- Shuts the open end of a small motor housing against dust; fitted and removed by hand in the field.
- Datum: the housing's mouth, depths inward.
- Housing: 17 mm bore, 19.6 mm outside. A groove 17.7 mm across runs from 5.8 to 7.6 mm deep.
- Motor plug inside: 8 mm across, its end 7.5 mm deep.
- A cable leaves through the side wall; its hole starts 8.5 mm deep and must stay open.
- No load but shaking. The motor warms the housing.
- Opened a few times a season with a small screwdriver.
- Two a year.

The groove invites a snap fit, so the cap needs no screws. Acetal springs back after bending, and turning from rod gives the bead its exact diameter at two a year.

A skirt of 16.9 mm enters the bore. Its bead, 17.6 mm across, must close by 0.3 mm a side on the way in. A closed ring would be too stiff, so eight slits 2.5 mm wide divide the skirt into fingers 0.9 mm thick. Over about 5.9 mm of free length the strain is 1.5 × 0.9 × 0.3 / 5.9² = 1.2%, which acetal takes repeatedly.

The bead slopes on both sides, so the cap pushes in and levers out without breaking. Its rim is 21.6 mm across and stands 1 mm proud all round for a screwdriver. The skirt ends 8 mm deep, short of the cable's hole, and its 15.1 mm hollow clears the plug.

The part in CadQuery (millimetres):

```python
"""Scoop cap."""

import cadquery as cq

BEAD, BEAD_AT = 0.3, (5.8, 6.3, 6.6, 8)  # the snap bead of a motor's cap: the foot of its catch, its crest from and to, the skirt's tip
CAP_SKIRT, CAP_SLITS, CAP_SLIT, CAP_WEB, CAP_RIM = 0.9, 8, 2.5, 0.6, 1
SKIN = 1.2
SCOOP_CAN_D = 19.6

bore = 17
outside = SCOOP_CAN_D

(foot, near, far, tip), skirt, crest, rim = BEAD_AT, bore - 0.1, bore + 2 * BEAD, outside + 2 * CAP_RIM
hollow = skirt - 2 * CAP_SKIRT

piece = (
    cq.Workplane("XZ")
    .polyline([
        (0, -SKIN),
        (rim / 2 - 0.3, -SKIN),
        (rim / 2, -SKIN + 0.3),
        (rim / 2, 0),
        (skirt / 2, 0),
        (skirt / 2, foot),
        (crest / 2, near),
        (crest / 2, far),
        (bore / 2 - 0.2, tip),
        (hollow / 2, tip),
        (hollow / 2, 0),
        (0, 0),
    ])
    .close()
    .revolve(360, (0, 0), (0, 1))
)

slits = (
    cq.Workplane("XY", origin=(0, 0, CAP_WEB))
    .polarArray(bore / 2, 180 / CAP_SLITS, 360, CAP_SLITS)
    .rect(4, CAP_SLIT)
    .extrude(tip)
)

result = piece.cut(slits)
```
